A hydraulic cylinder strokes the table of an internal grinder over 250 mm at 0.1 to 6 m/min, and this part is the barrel in which its 40 mm piston runs. The piston is 30 mm long, and each end cap enters by a 40 mm spigot 10 mm long with an O-ring 6 mm from the cap's face, which stands 40.8 mm across before it is squeezed; four 6 mm tie rods at the corners of a 42 mm square draw the caps together, and the floor of the bed's trough lies 30 mm below the axis. The supply gives 15 bar, which throttling can raise to 15 × 1,257/942 = 20 bar on the rod's side, and 20 barrels are needed a year.

Smooth travel at 0.1 m/min needs a straight, fine bore more than a strong wall. I take drawn S355 tube, face and bore it from both ends and hone it to 40 mm.

The length follows from what has to fit inside: 250 mm of travel, 30 mm of piston and two spigots of 10 mm make 300 mm.

The outside is 50 mm. At 20 bar the 5 mm wall sees 2.0 MPa × 20 mm / 5 mm = 8 MPa, so pressure doesn't decide it. The wall gives each cap a flat ring 4.4 mm wide to seat on under the pull of the tie rods. The rods' inner sides lie 26.7 mm from the axis, so the tube clears them by 1.7 mm.

Both mouths open to 41.2 mm over a length of 2 mm. The O-rings of caps and piston enter there without being cut, and the cones end before the place where the caps' rings seal.

The model, in build123d:

```python
"""Cylinder tube."""

from build123d import *

X, Y, Z = Vector(1, 0, 0), Vector(0, 1, 0), Vector(0, 0, 1)
ADD = Mode.ADD
TABLE_TRAVEL = (-145, 105)
BORE_D = 40
PISTON_L = 30
SPIGOT_L = 10
TUBE_L = TABLE_TRAVEL[1] - TABLE_TRAVEL[0] + PISTON_L + 2 * SPIGOT_L


def outline(points):
    """A sketch through the corners (u, v) or (u, v, radius)."""
    area = sum(a[0] * b[1] - b[0] * a[1] for a, b in zip(points, [*points[1:], points[0]]))
    with BuildSketch() as sketch:
        Polygon(*[p[:2] for p in (points if area > 0 else points[::-1])], align=None)
        for u, v, *radius in points:
            if radius and radius[0]:
                fillet(sketch.vertices().sort_by_distance((u, v, 0))[0], radius[0])
    return sketch.sketch


def turn(profile, axis=Z, mode=ADD, at=(0, 0, 0)):
    """Revolves the corners (place along the axis, radius[, fillet]) about the axis through at."""
    plane = Plane(at, x_dir=axis, z_dir=Y if axis is Z else Z)
    revolve(plane.location * outline(profile), Axis(at, axis), mode=mode)


with BuildPart() as tube:
    turn([(0, 25), (TUBE_L, 25), (TUBE_L, BORE_D / 2 + 0.6), (TUBE_L - 2, BORE_D / 2), (2, BORE_D / 2), (0, BORE_D / 2 + 0.6)], X)

result = tube.part
```
